Between two coils of different phases in a stator slot, a lane 2.6 mm wide is left by the winding needle; this part goes into it afterwards, endways, to part the coils and shut them off from the open slot mouth. Distances count from the motor's axis along the neighbouring tooth, and teeth 7.2 mm wide stand every 30°. The coils fill 28.1 to 40.1 mm; a slot liner already covers the tooth shoes up to 27.47 mm and the floor from 40.23 mm, and ends at the 3 mm mouth. The stack is 50 mm long, and the liner stands 2.8 mm out of both ends. Expect a 230 V drive, about 120 °C, varnish after fitting, and 240,000 pieces a year.

The part has to fill a narrow lane and still close the slot's mouth, so it is a creased channel with feet, in 0.25 mm PET film cut on a steel-rule die and bent hot.

- Two parallel legs stand 2.4 mm apart over their outsides. That leaves 0.1 mm to each coil for sliding in, and puts two layers of film between the phases.
- The channel is closed at the slot's floor, where it lies on the liner.
- At the mouth, each leg turns outward into a foot about 2 mm long, between coil and shoe. The feet lap the liner by about 1.5 mm, so no turn faces the opening.
- It is 55.6 mm long, as far out of the stack as the liner, so the barrier doesn't end short of it.
- The creases have a 0.25 mm inside radius. Varnish then holds the film in place, so it needs no catch.

The model, in OpenSCAD:

```openscad
// Phase separator. Slid into the needle's lane after winding: a leg lies against each coil, and its feet lap the liner and shut the coils off from the slot's mouth.

$fn = 96;

SHEET_T = 0.5;
SHEETS = 100;
STACK_L = SHEET_T * SHEETS;
SLOTS = 12;
TOOTH_W = 7.2;
// from the axis to the back of a tooth's shoe, and to the slot's floor
SHOE = 27.2;
YOKE = 40.5;
PAPER = 0.25;
PAPER_PLAY = 0.02;
CREASE_R = 0.25;
CUFF = 2.8;
SEPARATOR_W = 2.4;

function polar(radius, angle) = radius * [cos(angle), sin(angle)];

// A point of an outline, turned about the axis.
function turned(point, angle) = polar(point.x, angle) + polar(point.y, angle + 90);

function lean(height, angle) = height * tan(angle);

HALF_SLOT = 180 / SLOTS;

// How far from a tooth's middle a lane of that width, down the middle of the slot, begins at x.
function beside_lane(x, width) = lean(x, HALF_SLOT) - width / 2 / cos(HALF_SLOT);

// A line beside the tooth on +x, and its mirror image beside the next, turned so that the slot's middle lies on +x.
function across_slot(side) =
    let (half = [for (p = side) turned(p, -HALF_SLOT)])
    concat(half, [for (i = [len(half) - 1 : -1 : 0]) [half[i].x, -half[i].y]]);

PAPER_L = STACK_L + 2 * CUFF;
LINER_OFF = PAPER_PLAY + PAPER / 2;  // from the iron to the middle of the liner, and of what lies on it
SEPARATOR_OFF = LINER_OFF + PAPER_PLAY + PAPER;
SEPARATOR_LINE = across_slot(concat(
    [[SHOE + SEPARATOR_OFF, TOOTH_W / 2 + SEPARATOR_OFF + CREASE_R]],
    [for (x = [SHOE + SEPARATOR_OFF, YOKE - SEPARATOR_OFF]) [x, beside_lane(x, SEPARATOR_W - PAPER)]]
));

function heading(v) = atan2(v.y, v.x);

// The crease at b on the way from a to c, drawn at a distance to the left of the line.
function crease(a, b, c, radius, left) =
    let (
        u = b - a,
        v = c - b,
        start = heading(u),
        turn = atan2(u.x * v.y - u.y * v.x, u * v),
        s = sign(turn),
        centre = b + polar(radius / cos(turn / 2), start + turn / 2 + s * 90),
        steps = ceil($fn / 4)
    )
    [for (i = [0 : steps]) centre + polar(left - s * radius, start + turn * i / steps + 90)];

// One face of a sheet folded along the line.
function sheet_side(line, radius, left) =
    let (n = len(line) - 1)
    concat(
        [line[0] + polar(left, heading(line[1] - line[0]) + 90)],
        [for (i = [1 : n - 1]) each crease(line[i - 1], line[i], line[i + 1], radius, left)],
        [line[n] + polar(left, heading(line[n] - line[n - 1]) + 90)]
    );

module folded_sheet(line, radius, thickness) {
    near = sheet_side(line, radius, thickness / 2);
    far = sheet_side(line, radius, -thickness / 2);
    polygon(concat(near, [for (i = [len(far) - 1 : -1 : 0]) far[i]]));
}

linear_extrude(height = PAPER_L, center = true)
    folded_sheet(SEPARATOR_LINE, CREASE_R + PAPER / 2, PAPER);
```
